A quadcopter's leg passes up through two frame plates 12 mm apart, leaning inward 10°, and needs something between them to hold it. Measure from where the middle of the leg's inner face meets the lower plate. The leg is 20 mm wide there, and two M2.5 screws 11 mm apart come through it at mid-height. M2.5 bolts cross both plates 2.6 mm inboard and 14 mm to either side. The lower plate, 2.5 mm thick, also offers locating holes for 2 mm pegs, 3.2 mm inboard and 8 mm to either side. A circuit board passes 6 mm inboard at one end. A hard landing puts 15 N on the foot, 15 mm outboard of the screws. The same part should serve left and right, 400 a year in all.

A sloping seat, two pegs and crosswise holes in a piece this small suit printing in nylon powder, which needs no mould and no supports. PA12 also takes heat-set brass inserts, so the leg can come off repeatedly.

The block is 12 mm high, 33.2 mm long and 5.2 mm deep, which leaves 0.8 mm to the circuit board. Its seat slopes 10° and is 21 mm wide, so the 20 mm leg lies between two low shoulders. The landing moment is 15 x 15 = 225 N mm. With the screws 6 mm below the seat's top edge, that is 38 N, or about 19 N per insert.

The 3.5 mm insert holes go right through; at mid-height they are 4.2 mm deep on the axis and 3.9 mm at the upper edge, so a 4 mm insert set flush with the seat stands out 0.1 mm at the back there, still clear of the circuit board. The pegs are 2 mm long, so they stay inside the plate, and have 0.5 mm lead-ins. The shape is symmetrical, so one part fits both sides.

CAD program (build123d, mm):

```python
"""Leg block."""

import math
from build123d import *

SIDES = (1, -1)  # either side of the block's middle
M25_HOLE = 2.7
LEAD_IN = 0.5
FRAME_GAP = 12
LEG_LEAN = 10
TONGUE_WIDE = 20
LEAN = math.radians(LEG_LEAN)
KEEPER_PITCH = 11
BLOCK_DEEP, BLOCK_BOLT_PITCH, BLOCK_SEAT = 5.2, 28, TONGUE_WIDE + 1
BLOCK_BOLTS = [(-BLOCK_DEEP / 2, s * BLOCK_BOLT_PITCH / 2) for s in SIDES]
PEGS, PEG_D, PEG_LONG = [(-3.2, s * 8) for s in SIDES], 2, 2
INSERT_D = 3.5
ON_FLOOR = (Align.CENTER, Align.CENTER, Align.MIN)


def discs(holes, d=None):
    with BuildSketch(mode=Mode.PRIVATE) as shape:
        for hole in holes:
            with Locations(hole[:2]):
                Circle((d or hole[2]) / 2)
    return shape.sketch


seat = Plane((-FRAME_GAP / 2 * math.tan(LEAN), 0, FRAME_GAP / 2), (0, 1, 0), (math.cos(LEAN), 0, math.sin(LEAN)))
with BuildPart() as block:
    with BuildSketch():
        with Locations((-BLOCK_DEEP / 2, 0)):
            SlotCenterToCenter(BLOCK_BOLT_PITCH, BLOCK_DEEP, rotation=90)
        add(discs(BLOCK_BOLTS, M25_HOLE), mode=Mode.SUBTRACT)
    extrude(amount=FRAME_GAP)
    with Locations(seat):
        Box(BLOCK_SEAT, 2 * FRAME_GAP, BLOCK_DEEP, align=ON_FLOOR, mode=Mode.SUBTRACT)
        with GridLocations(KEEPER_PITCH, 0, 2, 1):
            Hole(INSERT_D / 2)
    with BuildSketch():
        add(discs(PEGS, PEG_D))
    extrude(amount=-PEG_LONG)
    chamfer(block.edges().group_by(Axis.Z)[0], LEAD_IN)

result = block.part
```
